In an ultrasonic instrument a vibrating metal booster hangs through the generator bay into a sample chamber below. This part surrounds the booster there, so that neither fingers nor drips reach the electrics, which carry about 625 V.

- Below: a steel partition, 1.2 mm thick, with a 60.4 mm hole on the booster's axis. Drips must leave under the partition, not on it.
- Above: the flat underside of a plastic collar, 103 mm over the partition's top. A spigot 8 mm long points down from it, 56.6 mm in diameter at its root and 53.6 mm at its end.
- Prop the collar, which carries the 14 N converter.
- Booster, and the horn above it: up to 42 mm in diameter. Nothing may touch them.
- A circuit board's edge passes 33 mm from the axis.
- Ethanol spray and wiping on the inside.
- The maker has lathes and no tooling money for this part. 1,500 a year.

It has to insulate, resist ethanol spray and carry a small load, all in a round shape, so I turn it from PVC pipe. PVC also goes out by itself if something beside it burns. Pipe of 63 mm with a 3 mm wall is a stock size, which leaves little to machine, and it passes the circuit board with 1.5 mm to spare.

The 57 mm bore fits over the collar's spigot with 0.4 mm of play and stays at least 7.5 mm from the vibrating metal.

The body is 103 mm long, the full height from partition to collar, so it props the collar directly. Its lower end is turned down to 60 mm for 4 mm. That pilot centres it in the partition and comes out 2.8 mm below the sheet, where drips fall into the chamber.

The shoulder above the pilot rests on a ring from 60.4 to 63 mm, 252 mm². Under 14 N that is 0.06 N/mm².

CAD program (FreeCAD, mm):

```python
"""Guide tube."""

import FreeCAD as App
import Part
from FreeCAD import Vector

HEIGHT = 525
DECK_Z = 390
WALL = 3
WELL_DEEP = 29
GUIDE_D, GUIDE_BORE, PILOT_D, PILOT_L = 63, 57, 60, 4
GUIDE_L = HEIGHT - WELL_DEEP - WALL - DECK_Z


def barrel(d, z0, z1):
    return Part.makeCylinder(d / 2, z1 - z0, Vector(0, 0, z0))


guide = barrel(GUIDE_D, 0, GUIDE_L)
pilot = barrel(PILOT_D, -PILOT_L, 0)  # passes the partition, so that drips fall into the chamber
bore = barrel(GUIDE_BORE, -PILOT_L, GUIDE_L)

result = guide.fuse(pilot).cut(bore).removeSplitter()
Part.show(result)
```
